Design the lid for the service opening in a robot arm's curved link. Through the opening a fitter reaches joint screws and a wire clip.

- The link is cut off flat. The cut is a rounded outline about 179 mm long and 120 mm wide, and the lid continues the link's skin, which rises about 34 mm above the cut.
- From a datum on the cut's centre line, 60 mm from its blunt end, with v pointing to the far end: M3 threads at (±30, 60) and (0, −51) mm, 7 mm deep.
- The opening runs from v = −45 to 86 mm, at most 90 mm wide.
- The clip and wires stand up to 12 mm above the cut.
- A foam gasket, 1.5 mm thick, with a 5.8 mm hole round each thread, lies on the cut and must be squeezed to 1 mm, however hard the screws are turned.
- Dust, splashes, knocks from users; the lid matches the link's silver paint.
- 800 a year.

A curved, light lid with no structural load suits moulded ABS, which also takes paint. The wall is 2.5 mm throughout the skin, which leaves ample height over the wires.

The mould opens square to the cut. The cut lies outside the link's widest line, so the skin only narrows from there and nothing catches in the tool. The rim begins with a straight 1 mm land, which gives a clean edge beside the link.

Three M3 screws sit deep in 6.4 mm channels, just wide enough for their 5.5 mm heads, so the holes in the skin stay small. Channels and the bosses round them have draft in the same direction. Each screw goes through a steel sleeve, 3.4 mm inside, 5 mm outside and 3 mm long under its head, which is 6 mm across and 0.5 mm thick and lies on the channel's floor. This floor is 2 mm thick, so the sleeve reaches 1 mm below the rim and stands on the metal. The foam pushes the lid up against the sleeves' heads, and stays squeezed by a third.

Moulded feet wouldn't hold the gap however hard the screws are turned. An M3 screw of class 8.8 takes about 1.2 Nm and then presses with 1.2 / (0.2 × 0.003) = 2000 N. On the 15.6 mm² of a foot 5.6 mm across that is 128 MPa, and ABS yields at about 45 MPa, or some 0.4 Nm. The sleeve's end has π / 4 × (5² − 3.4²) = 10.6 mm², so it presses with 189 MPa, which the steel and the link's metal both bear. The screw clamps steel on metal and never the ABS, and the sleeve keeps the gap at 1 mm. An M3 × 8 screw reaches 8 − 3.5 = 4.5 mm into the thread. The holes for the sleeves are 5.2 mm wide.

CAD program (build123d, mm):

```python
"""Neck cover."""

import math
from functools import cache
from types import SimpleNamespace as Sizes
from build123d import *

NECK_LENGTH = 183  # from a roll joint's seam to the next pitch axis
NECK_ROWS = ((68, 0, -68, 0, 68, 0), (66, 20, -72, 22, 67, 0), (57, 40, -78, 46, 63, 0), (36, 59, -85, 71, 59, 0), (13, 77, -92, 99, 57, 0), (-2, 95, -99, 130, 57, 0),
             (-6, 107, -105, 165, 61, 0), (-7, 113, -103, 200, 64, 0), (-6, 116, -87, 230, 65, 0), (-4, 117, -59, 245, 66, 0), (-2, 117, -30, 249, 66, 0), (0, 117, 0, 249, 66, 0))
SHELL_WALL = 2.5
NECK_COVER = Sizes(rows=NECK_ROWS, y=-71, z=NECK_LENGTH, lean=174, screws=((-30, 60), (30, 60), (0, -51)), channel=6.4, scoop=0, opening=((0, 45), (72, 14)), posts=(), clips=((52, 0),))
GASKET_T = 1
RIM_LAND = 1
SLEEVE_HOLE = 5.2  # for a steel sleeve, 5 outside, that stands on the link and takes the screw's force
SHELL_SEAT = 3  # the sleeve's head lies so far above the link
DRAFT = 1


def smooth(rows, steps=3):
    """More rows, on curves through the given ones."""
    ends = [tuple(2 * a - b for a, b in zip(*pair)) for pair in (rows[:2], rows[:-3:-1])]
    run = [ends[0], *rows, ends[1]]
    between = lambda four, t: tuple(b + t / 2 * (c - a + t * (2 * a - 5 * b + 4 * c - d + t * (3 * (b - c) + d - a))) for a, b, c, d in zip(*four))
    return [between(run[k:k + 4], i / steps) for k in range(len(rows) - 1) for i in range(steps)] + [rows[-1]]


def inset(rows, wall):
    """The rows of the face that lies wall inside."""
    out = []
    for k, row in enumerate(rows):
        before, after, ends = rows[max(k - 1, 0)], rows[min(k + 1, len(rows) - 1)], []
        for i, j in ((0, 2), (2, 0)):
            normal = Vector(after[i + 1] - before[i + 1], before[i] - after[i]).normalized()
            normal *= wall * math.copysign(1, normal.dot(Vector(row[j] - row[i], row[j + 1] - row[i + 1])))
            ends += [row[i] + normal.X, row[i + 1] + normal.Y]
        out.append((*ends, row[4] - wall, row[5]))
    return out


def section(y0, z0, y1, z1, half, egg):
    """One side of an oval section."""
    inner, middle, step = Vector(0, y0, z0), Vector(0, (y0 + y1) / 2, (z0 + z1) / 2), math.pi / 12
    points = [middle + (inner - middle) * math.cos(k * step) + Vector(half * math.sin(k * step) * (1 + egg / 100 * math.cos(k * step)), 0, 0) for k in range(13)]
    ways = [Vector(half * step * (way + egg / 100), 0, 0) for way in (1, -1)]
    return Edge.make_spline(points, ways, parameters=list(range(13)), scale=False)


@cache
def limb(rows, wall=0):
    """A limb's solid, lofted through sections that fan round its bend; with wall, the room inside it."""
    sections = [section(*row) for row in (inset(smooth(rows), wall) if wall else smooth(rows))]
    side = Shell.make_loft([Wire([edge]) for edge in sections]).face()
    ends = [Face(Wire([edge, edge.mirror(Plane.YZ)])) for edge in (sections[0], sections[-1])]
    return Solid(Shell([side, side.mirror(Plane.YZ), *ends]))


def rim_plane(shell):
    lean = math.radians(shell.lean)
    return Plane((0, shell.y, shell.z), x_dir=(-1, 0, 0), z_dir=(0, math.cos(lean), math.sin(lean)))


def broken(outline):
    """Corners (radius, z) of a half section that is given as (diameter, z) or (diameter, z, chamfer)."""
    points, corners = [Vector(p[0] / 2, p[1]) for p in outline], []
    for k, (point, given) in enumerate(zip(points, outline)):
        sides = (points[k - 1], points[(k + 1) % len(points)])
        corners += [point + (side - point).normalized() * given[2] for side in sides] if len(given) > 2 else [point]
    return [(p.X, p.Y) for p in corners]


def turned(outline, at=Location()):
    """A solid of revolution about the z axis of at."""
    with BuildPart() as part:
        with BuildSketch(Plane.XZ):
            with BuildLine():
                Polyline(broken(outline), close=True)
            make_face()
        revolve(axis=Axis.Z)
    return part.part.solid().moved(at)


def stepped(*steps, at=Location()):
    """A solid core through the steps (diameter, z) or (diameter, z, chamfer)."""
    return turned([(0, steps[0][1]), *steps, (0, steps[-1][1])], at)


def disc(d, z0, z1, at=Location()):
    return stepped((d, z0), (d, z1), at=at)


def rim_outline(shell):
    """The outline of a cap's rim, in its own plane."""
    with BuildPart():
        add(rim_plane(shell).to_local_coords(limb(shell.rows)))
        above = split(bisect_by=Plane.XY.offset(GASKET_T + RIM_LAND), keep=Keep.TOP)
    return above, above.faces().filter_by(Plane.XY).sort_by(Axis.Z)[0]


def cone(d, z0, z1, way):
    """A core pin or a boss, with its draft."""
    return stepped((d, z0), (d + 2 * way * (z1 - z0) * math.tan(math.radians(DRAFT)), z1))


def channels(shell, z, wall=0):
    """The screws' channels and scoops from the height z on; with wall, the bosses round them."""
    cores = []
    for x, v in shell.screws:
        if x and shell.scoop:
            with BuildPart() as scoop:
                with BuildSketch(Plane.XY.offset(z)):
                    with Locations((x + math.copysign(shell.scoop, x), v)):
                        SlotCenterToCenter(2 * shell.scoop, shell.scoop + 2 * wall)
                extrude(amount=90, taper=-DRAFT)
            cores.append(scoop.part)
        else:
            cores.append(cone(shell.channel + 1.2 * wall, z, 90, 0.6 if wall else 0.5).moved(Pos(x, v)))
    return cores


def shell_outside(shell):
    """A cap before it is hollowed: the skin above its rim, on a narrow land, with the screws' channels and the holes for their sleeves."""
    above, rim = rim_outline(shell)
    with BuildPart() as outside:
        add(above)
        extrude(rim, RIM_LAND, dir=(0, 0, -1))
        with Locations(*shell.screws):
            add(disc(SLEEVE_HOLE, 0, SHELL_SEAT), mode=Mode.SUBTRACT)
        add(channels(shell, SHELL_SEAT), mode=Mode.SUBTRACT)
    return outside.part


def shell_room(shell):
    """The hollow of a cap, less the bosses round the channels."""
    with BuildPart() as room:
        add(rim_plane(shell).to_local_coords(limb(shell.rows, SHELL_WALL)))
        split(bisect_by=Plane.XY.offset(GASKET_T), keep=Keep.TOP)
        add(channels(shell, 0, SHELL_WALL), mode=Mode.SUBTRACT)
    return room.part.solids().sort_by(SortBy.VOLUME)[-1]


shell = NECK_COVER

with BuildPart() as cap:
    add(shell_outside(shell))
    add(shell_room(shell), mode=Mode.SUBTRACT)

result = cap.part
```
